- Joins a gearhead to a bearing block, round a shaft coupling, and holds the shaft's thrust bearings in. Datum: the block's face, x 0.
- Block: pilot bore 28, 4 deep, and four M4 threads on a circle of 35, at 45 degrees to the vertical.
- Bearing outer rings, 26 across, end at x -3. A shim, 20 x 28 and nominally 0.5 thick, lies on them and must be pressed: it is picked at assembly, in steps of 0.05, so that the rings are nipped by 0.01 to 0.06.
- Shaft nuts, 18.5 over corners, turn between x 0 and 10.
- Coupling: 25 across, x 12.5 to 43.5. Its two set screws must be reached from outside.
- Gearhead: face at x 55, pilot 28 x 3, four M4 threads on 35, in line with the block's.
- It carries 2.2 kg with its centre at x 160, thrust of 1.9 kN toward the gearhead in a jam, and 4.4 N m.
- 40 a year, indoors.

Both ends need screws on the same circle, and a tube inside that circle would have only 1.5 between the coupling and the screw heads. So the screws go in from the middle: two crossing slots, 43 x 21.5, open four windows in a tube 44 across, and every head sits in a window against an end wall 6 thick. The coupling's set screws are reached the same way.

The tube is turned from 6061. A spigot, 27.96 across and 2.5 long, centres it in the block and presses the shim. A jam's 1.9 kN goes from there into four M4 screws, 475 N each. The spigot's bore of 22 clears the nuts. Beyond the first wall the bore is 28, which clears the coupling by 1.5 and takes the gearhead's pilot.

Four bars remain between the windows. The overhanging 2.2 kg bend them with 3.5 N m, about 90 N on the top and bottom bars.

The model, in CadQuery:

```python
"""Coupling housing. Two crossing slots give four windows; the screws of both ends sit in them. The spigot clamps the bearing pair's outer rings.

Drawn turned 45 degrees about x: once fitted, the bars between the windows stand at the top, the bottom and both sides."""

import cadquery as cq

CLEAR = {2: 2.4, 2.5: 2.9, 3: 3.4, 4: 4.5, 5: 5.5}
EDGE = 0.4
PILOT_PLAY = 0.04
HOUSING_D, HOUSING_L, HOUSING_END, WINDOW_W, WINDOW_R = 44, 55, 6, 21.5, 5.6
PILOT_D = 28
SPIGOT_L = 2.5
SPIGOT_BORE = 22
HOUSING_CIRCLE = 35


def circle_x(d, x, start=45):
    """Four places on a bolt circle about x."""
    return cq.Workplane("YZ", origin=(x, 0, 0)).polarArray(d / 2, start, 360, 4)


def section_x(points):
    """Half section (station, radius) of a piece turned about x."""
    return cq.Workplane("XY").polyline(points).close()


HOUSING_HOLES = circle_x(HOUSING_CIRCLE, 0, 0)

window = (
    cq.Workplane("XY", origin=(HOUSING_L / 2, 0, 0))
    .box(HOUSING_L - 2 * HOUSING_END, WINDOW_W, 2 * HOUSING_D)
    .edges("|Z")
    .fillet(WINDOW_R)
)

r, spigot, tip = HOUSING_D / 2, (PILOT_D - PILOT_PLAY) / 2, -SPIGOT_L
housing = (
    section_x([
        (tip, SPIGOT_BORE / 2), (HOUSING_END, SPIGOT_BORE / 2), (HOUSING_END, PILOT_D / 2), (HOUSING_L, PILOT_D / 2),
        (HOUSING_L, r - EDGE), (HOUSING_L - EDGE, r), (EDGE, r), (0, r - EDGE),
        (0, spigot), (tip + EDGE, spigot), (tip, spigot - EDGE)])
    .revolve(360, (0, 0, 0), (1, 0, 0))
    .cut(window)
    .cut(window.rotate((0, 0, 0), (1, 0, 0), 90))
    .cut(HOUSING_HOLES.circle(CLEAR[4] / 2).extrude(HOUSING_L))
)

result = housing
```
